A gantry carriage pulls the moving end of a cable carrier along with it. This part joins the two.

- Datum: the carriage's upright outer face, and the row of two M6 screws in it. They are 40 mm apart along the travel.
- The carrier's end bracket has a flat top, 148.5 mm above that row.
- The bracket has two M5 threads, 30 and 50 mm out from the carriage's face, midway between the M6 screws.
- The carrier is 44 mm wide, centred 40 mm from the face.
- Carrier and cables weigh about 1.5 kg. In an emergency stop they pull with up to 40 N along the travel.
- Light weight counts, since the part moves at 1.5 m/s.
- Twenty a year.

Two faces at right angles, one upright on the carriage and one flat on the carrier's bracket, make an angle. Bent sheet gives it in one stroke; milling it from solid would turn most of the block into chips.

I use 4 mm 5052-H32, which bends well at a 4 mm inside radius. The leg is 56 mm wide, 8 mm past each M6 hole's centre, and ends 12 mm below the screw row. The shelf reaches 62 mm out, to the carrier's outer edge.

The pull acts across the leg's width, where the sheet is stiff: 40·148.5 = 5.9 N m on the 1,330 mm³ that the screw holes leave is about 4.5 MPa. The carrier's middle lies 38 mm out from the middle of the sheet, so the pull also twists the leg: 40·38 = 1.5 N m, which is about 5 MPa of shear and lets the carrier give some 0.3 mm. Both stresses are far below the 160 MPa that 5052-H32 bears before it yields. Thickness is therefore set by handling and stiffness, not strength. The blank is laser cut with its four holes, bent, tumbled and anodised.

The part in build123d (millimetres):

```python
"""X driver."""

from typing import NamedTuple
from build123d import *

GRID = 45
HALF = GRID / 2
Z_ARM = 1425
TRACK_Y = 587.5
TRACK_Z = Z_ARM + GRID
TRACK_OUT = TRACK_Y + HALF


class Guide(NamedTuple):
    """A ball rail and its runner block, to ISO 12090."""
    size: int
    rail_h: float
    waist: float
    screw: int
    hole: float
    sink: tuple
    height: float
    gap: float
    width: float
    length: float
    steel: float
    holes: tuple


SIZE_15 = Guide(15, 15, 11, 4, 4.5, (7.5, 5.3), 28, 4.3, 34, 61.4, 39.4, (26, 26))
BELT_BACK = 1.7
PULLEY_R = 23.3
AXLE_RISE = 29  # pulley axis over the profile's middle: the belt returns through the hollow
BELT_TOP = AXLE_RISE + PULLEY_R + BELT_BACK
PLATE_T = 12
DECK_Z = TRACK_Z + BELT_TOP
DECK_SCREWS = (-60, -20, 20, 60)
CARRIER_W = 44
TONGUE_T = 7
CARRIER_SCREW = 10
X_CARRIER_R = 100
X_CARRIER_Y = 690
TROUGH_T = 1.5
DRIVER_T = 4
DRIVER_W = 56
CLEAR = {3: 3.4, 4: 4.5, 5: 5.5, 6: 6.6, 8: 9, 10: 11}
X, Y, Z = Vector(1, 0, 0), Vector(0, 1, 0), Vector(0, 0, 1)
DOWN = (Align.CENTER, Align.CENTER, Align.MAX)
SIDES = (-1, 1)
CUT = Mode.SUBTRACT


def frame(origin, z, x):
    return Plane(origin=origin, z_dir=z, x_dir=x).location


def facing(way, points):
    """Places on a face that looks along way."""
    return [frame(p, way, X if abs(way.X) < 0.5 else Y) for p in points]


def bore(places, d, depth):
    with Locations(*places):
        Cylinder(d / 2, depth, align=DOWN, mode=CUT)


def clear_holes(places, d, depth):
    bore(places, CLEAR[d], depth)


def bent_section(points, t, r, plane):
    """Sheet of thickness t along a mid-line, with inside radius r at each corner."""
    line = [Vector(*p) for p in points]
    normals = [Z.cross((b - a).normalized()) for a, b in zip(line, line[1:])]
    mitres = [normals[0], *((a + b) / (1 + a.dot(b)) for a, b in zip(normals, normals[1:])), normals[-1]]
    left, right = ([p + m * (side * t / 2) for p, m in zip(line, mitres)] for side in (1, -1))
    with BuildSketch(plane) as section:
        Polygon(*[(p.X, p.Y) for p in right + left[::-1]], align=None)
        for k in range(1, len(line) - 1):
            inner, outer = (left[k], right[k]) if normals[k - 1].cross(normals[k]).Z > 0 else (right[k], left[k])
            fillet(section.vertices().sort_by_distance(inner)[0], r)
            fillet(section.vertices().sort_by_distance(outer)[0], r + t)
    return section.sketch


def driver(reach, leg, leg_holes, carrier):
    """An angle: its leg stands on y = 0, its shelf lies on z = 0 and on the carrier's moving end."""
    mid = DRIVER_T / 2
    with BuildPart() as angle:
        extrude(bent_section([(mid, leg), (mid, mid), (reach, mid)], DRIVER_T, DRIVER_T, Plane.YZ), amount=DRIVER_W / 2, both=True)
        for places, d in (leg_holes, (shelf_holes(carrier), 5)):
            clear_holes(places, d, DRIVER_T)
    return angle.part


def shelf_holes(carrier):
    return facing(Z, [(0, carrier + s * CARRIER_SCREW, DRIVER_T) for s in SIDES])


X_DRIVER_Y, X_DRIVER_Z = TRACK_OUT + SIZE_15.height + PLATE_T, Z_ARM + GRID + TROUGH_T + 2 * X_CARRIER_R + TONGUE_T
X_DRIVER_DROP = DECK_Z + PLATE_T / 2 - X_DRIVER_Z
X_DRIVER_HOLES = facing(Y, [(x, DRIVER_T, X_DRIVER_DROP) for x in DECK_SCREWS[1:3]])

carrier = X_CARRIER_Y - X_DRIVER_Y

result = driver(carrier + CARRIER_W / 2, X_DRIVER_DROP - 12, (X_DRIVER_HOLES, 6), carrier)
```
